Two machined joints in our robot have to go back together in the same place every time they are unbolted: the base on its pedestal, and a stop bracket on the base. At each joint two screws pass through a locating piece that sits half in either side. Each side has a seat of 17 H7, 5 mm deep, with a 0.5 mm lead-in, so the closed space is 10 mm high. The faces themselves must touch. The screws are M12 at the pedestal and M8 at the bracket, and the same piece should serve both. Worst load is 12.7 kN sideways on the bracket, shared by its two pieces. Some coolant may creep in. We need four per robot, 6,000 a year.

A plain ring does this: it locates on its outside and lets the screw through its middle. The bore is 13 mm, which clears the M12, and the M8 passes with room to spare. The outside is 16.96 mm, so it drops into a 17 H7 seat by hand with about 0.05 mm of play. At 9.8 mm high it stays 0.2 mm short of the two seats together, and the faces close before the ring bottoms.

Each ring takes 6.4 kN. Its section is 93 mm², so the shear is 68 MPa, which C45 carries unhardened. Both outer edges have a 0.5 mm chamfer to find the seat. It is turned and bored from bar and parted off, and either end can go in first.

CAD program (FreeCAD, mm):

```python
"""Guide bushing."""

import FreeCAD as App
import Part
from FreeCAD import Vector

BUSHING_D = 17

bushing = Part.makeCylinder(BUSHING_D / 2 - 0.02, 9.8)
rims = [e for e in bushing.Edges if isinstance(e.Curve, Part.Circle)]
bushing = bushing.makeChamfer(0.5, rims)
bushing = bushing.cut(Part.makeCylinder(6.5, 9.8 + 2, Vector(0, 0, -1)))

result = bushing
Part.show(result)
```
